- Job: stands a vacuum pump on a bench or floor without sliding or scratching, and damps its hum.
- Mates with a steel runner of rectangular tube: Ø8 mm hole in a wall 1.5 mm thick, with 17 mm of free height inside the tube. The runner is 40 mm wide, and the hole is on its middle line.
- The runner's underside stands 8 mm above the bench.
- It is pushed in from below by hand, and must stay in when the pump is lifted.
- Load: the pump weighs 42 kg and stands on four feet, 103 N each on average. Set down on one corner, a single foot may briefly carry all 412 N.
- Mineral pump oil may drip on it. Room at 15 to 40 °C.
- 12,000 a year.

Grip, damping and a fastening without screws can all come from one piece of rubber. NBR is chosen because it withstands mineral oil, and the foot is compression moulded.

The body is 8 mm high, as the runner's height asks. It is 19 mm across at the runner and 15 mm at the bench. On that 177 mm², the average standing load is 103 / 177 = 0.6 MPa, and the brief load on one corner is 412 / 177 = 2.3 MPa.

The stem is 8 mm thick and fills the hole. Above the 1.5 mm wall it widens to 9.6 mm, so 0.8 mm of rubber hooks over the edge all round and keeps the foot in when the pump is lifted. From there it tapers to 6 mm, which finds the hole and lets the barb squeeze through.  The stem ends 4 mm above the wall, well inside the tube.

The model, in FreeCAD:

```python
"""Foot. Its barbed stem snaps through the runner's wall."""

import FreeCAD as App
import Part
from FreeCAD import Vector

AXIS = 126
RAIL = -98
RUNNER_H = 20
RUNNER_WALL = 1.5
FOOT_D = 19
FOOT_STEM = 8
FOOT_H = AXIS + RAIL - RUNNER_H


def turned(profile):
    """Revolves corners (diameter, z) about Z."""
    points = [Vector(d / 2, 0, z) for d, z in profile]
    section = Part.Face(Part.makePolygon(points + points[:1]))
    return section.revolve(Vector(0, 0, 0), Vector(0, 0, 1), 360)


foot = turned([(0, -FOOT_H), (FOOT_D - 4, -FOOT_H), (FOOT_D - 2, 1 - FOOT_H), (FOOT_D, 0), (FOOT_STEM, 0), (FOOT_STEM, RUNNER_WALL), (FOOT_STEM + 1.6, RUNNER_WALL), (FOOT_STEM + 1.6, RUNNER_WALL + 0.8), (FOOT_STEM - 2, RUNNER_WALL + 4), (0, RUNNER_WALL + 4)])

result = foot
Part.show(result)
```
